Two gears of a miniature servo share one axis, one running on the other's shaft at a different speed. Both need a resting face at the bottom, and the shaft's foot needs a bearing. Heights in mm from the aluminium deck.

- Deck: reamed hole, 2.00 across, 1.1 thick. A motor's front face closes it below.
- Shaft foot: ground steel, 1.175 across, from 0.23 down to −0.97, below a shoulder 1.67 across.
- The loose gear has a 1.7 bore with 0.15 chamfers.
- Gear and shoulder both lie at 0.23 and want 0.03 of float. Neither may clamp the other.
- Side load 90 N for a second at stall; shaft 280 rpm, loose gear 1,840 rpm; greased.
- Play of the foot 0.015 as fitted.
- Make 10,000 a year.

One flanged bush does both jobs. The flange is 0.2 mm thick, which puts its face 0.03 mm under both gears. At 2.8 mm across it offers the loose gear a ring from 2.0 mm outwards, while the shaft's shoulder rests on the same face inside that. Each gear has its own support, so neither clamps the other.

Phosphor bronze suits hardened steel with grease. At stall the foot presses with 90 N over 1.175 x 0.97 mm, or 79 MPa, for a second at low speed.

The body is 2.02 mm across, a 0.02 mm press in the reamed hole, and 1.05 mm long, so it ends 0.05 mm short of the motor. The press closes the bore by about 0.01 mm. It is broached to 1.20 mm before pressing, so it ends at 1.19 mm, and 0.015 mm of play remains. Chamfers are only 0.05 mm, because the thrust ring under the shoulder is narrow. The whole bush is turned from bar.

The part in CadQuery (millimetres):

```python
"""Lower bush. Origin: the underside of the flange."""

import cadquery as cq

FINE_EDGE = 0.05  # chamfers and radii beside narrow thrust faces
BORE, OUTSIDE, LENGTH = 1.2, 2.02, 1.05
FLANGE_D, FLANGE_H = 2.8, 0.2  # the loose gear and the shaft's shoulder each rest on it

bore_r = BORE / 2
outer_r = OUTSIDE / 2

# Half section: x is the radius, y the height
result = (
    cq.Workplane("XZ")
    .moveTo(bore_r, -LENGTH)
    .lineTo(outer_r - FINE_EDGE, -LENGTH)
    .lineTo(outer_r, -LENGTH + FINE_EDGE)
    .lineTo(outer_r, 0)
    .lineTo(FLANGE_D / 2, 0)
    .lineTo(FLANGE_D / 2, FLANGE_H)
    .lineTo(bore_r + FINE_EDGE, FLANGE_H)
    .lineTo(bore_r, FLANGE_H - FINE_EDGE)
    .close()
    .revolve(360, (0, 0, 0), (0, 1, 0))
)
```
